Inside a three-stage seat column, the inner aluminium tube slides in the middle one on four of these, one at each bevelled corner. That makes 480 a year.

The flat across each corner is 19 mm wide, and the facing surface is 2.2 mm away, give or take the scatter of the extrusions. The datum is the part's lower end. The inner tube has two 8 mm holes in the flat, 25 and 125 mm above it.

These parts also carry the middle tube along. Going up, the top end meets a ledge that starts 251 mm above the datum, and over the inner tube's 250 mm stroke the middle tube must rise 149 mm. Going down, the bottom end pushes on a peg 1 mm below the datum. A patient sitting off centre presses 1,400 N on one corner. No lubrication.

Acetal slides dry on anodised aluminium. Even if only half the length bears, 1,400 N over 18 by 75 mm is about 1 MPa.

The strip is 18 mm wide, to stay on the 19 mm flat, and 2 mm thick, which leaves 0.2 mm of play. Because extrusions vary from lot to lot, it is milled from plate and its thickness can be cut to suit each lot. A moulded part would fix that size in the tool.

The length follows from the middle tube's lift. With 150 mm, the top end travels 101 mm before it meets the ledge, and the remaining 149 mm of stroke lifts the tube. The ends are square so that they push fairly, with 3 mm corner radii.

Two pegs of 7.94 mm, 2.4 mm long, are milled in one piece with the strip. They carry the push at either end, and the facing surface keeps them from backing out, so no screw head stands in the gap.

The part in FreeCAD (millimetres):

```python
"""Glide, drawn lying flat: its lower end is at y = 0, up is +y, and the pegs point to -z."""

import FreeCAD as App
import Part
from FreeCAD import Vector

COLUMN_WALL = 2.5
GLIDE_T = 2
GLIDE_W = 18
GLIDE_H = 150
GLIDE_PEG_Z = (25, 125)
GLIDE_PEG = 8
SHORT_PEG = COLUMN_WALL - 0.1
length = GLIDE_H
heights = GLIDE_PEG_Z
pegs = (SHORT_PEG, SHORT_PEG)

pad = Part.makeBox(GLIDE_W, length, GLIDE_T, Vector(-GLIDE_W / 2, 0, 0))
pad = pad.makeFillet(3, [e for e in pad.Edges if e.BoundBox.ZLength > GLIDE_T / 2])
for z, peg in zip(heights, pegs):
    pad = pad.fuse(Part.makeCylinder(GLIDE_PEG / 2 - 0.03, peg, Vector(0, z, -peg)))

result = pad.removeSplitter()
Part.show(result)
```
